Behind a robot's shoulder a cylinder holds strong springs that push a piston rearward. This part closes the cylinder's rear. Positions are from the cylinder's axis.
- The cylinder's flange is 372 × 336 mm, with eight M12 threads at (±160, ±52) and (±84, ±142); its bore is 296 mm.
- In service the piston stays clear. When its rod is freed, the piston comes to rest here with 38 kN.
- Three screw heads stand 4 mm proud of the piston's back, within 52 mm across the middle.
- Fitters must be able to push the piston in against 39 kN while they pin the rod, with hand tools.
- A round cap, 190 mm across, covers the middle, with four M6 screws on a 166 mm circle.
- Outdoor storage; 1,000 a year.

The part is flat and loaded only while the rod is free, so I cut it by laser from 12 mm S235 and paint it. The outline follows the flange 2 mm inside its edge, 368 × 332 mm.

A 100 mm window lets the proud screw heads through, so the piston lands on its flat back and not on the screws. The cap closes this window.

To push the piston in, the plate has two M16 × 1.5 threads on a 244 mm circle for jack screws. Each carries 39 / 2 = 19.5 kN, and the fine pitch gives eight turns of thread in 12 mm and an easy pull on the spanner. They stand well out towards the flange screws, which keeps the lever on the plate short. Bending beside the jacks still needs a proof load. Jack and cap threads are tapped after cutting. In service two M16 × 1.5 screw plugs with seals close the jack threads against rain.

While the rod is free, this plate alone holds the springs, and its eight flange screws look like any others: whoever undoes them then lets 38 kN loose. So once painted, the plate gets a weatherproof warning label on its outer face, 100 × 40 mm, centred at (0, 130): springs under load, undo the flange screws only in a press. There it stays 15 mm clear of the cap and 25 mm clear of the screw heads, and can be read with everything fitted.

The part in CadQuery (millimetres):

```python
"""End plate."""

import cadquery as cq

SHELL_FLANGE = [(186, 62, 75), (98, 168, 75), (-98, 168, 75), (-186, 62, 75)]
END_PLATE_T, JACK_CIRCLE = 12, 244  # two jack screws push the piston in, to pin or free its rod


def four(x, y):
    return [(x, y), (-x, y), (-x, -y), (x, -y)]


def both_sides(half):
    """Corners above the x axis, completed by their mirror image."""
    return [*half, *((x, -y, r) for x, y, r in reversed(half) if y)]


CLEARANCE = {12: 13.5}
END_PLATE_BOLTS = four(160, 52) + four(84, 142)

blank = (
    cq.Workplane("XY")
    .polyline([(x, y) for x, y, _ in both_sides(SHELL_FLANGE)])
    .close()
    .offset2D(-2)
    .extrude(END_PLATE_T)
    .edges("|Z")
    .fillet(SHELL_FLANGE[0][2] - 2)
)

# After painting, a warning label, 100 x 40, goes on the outer face (z = 12) at (0, 130): the flange screws hold back the springs
result = (
    blank.faces(">Z")
    .workplane(origin=(0, 0, END_PLATE_T))
    .hole(100)
    .pushPoints(END_PLATE_BOLTS)
    .hole(CLEARANCE[12])
    # balancer cap threads
    .polarArray(166 / 2, 45, 360, 4)
    .hole(6)
    # jack threads
    .pushPoints([(JACK_CIRCLE / 2, 0), (-JACK_CIRCLE / 2, 0)])
    .hole(16)
)
```
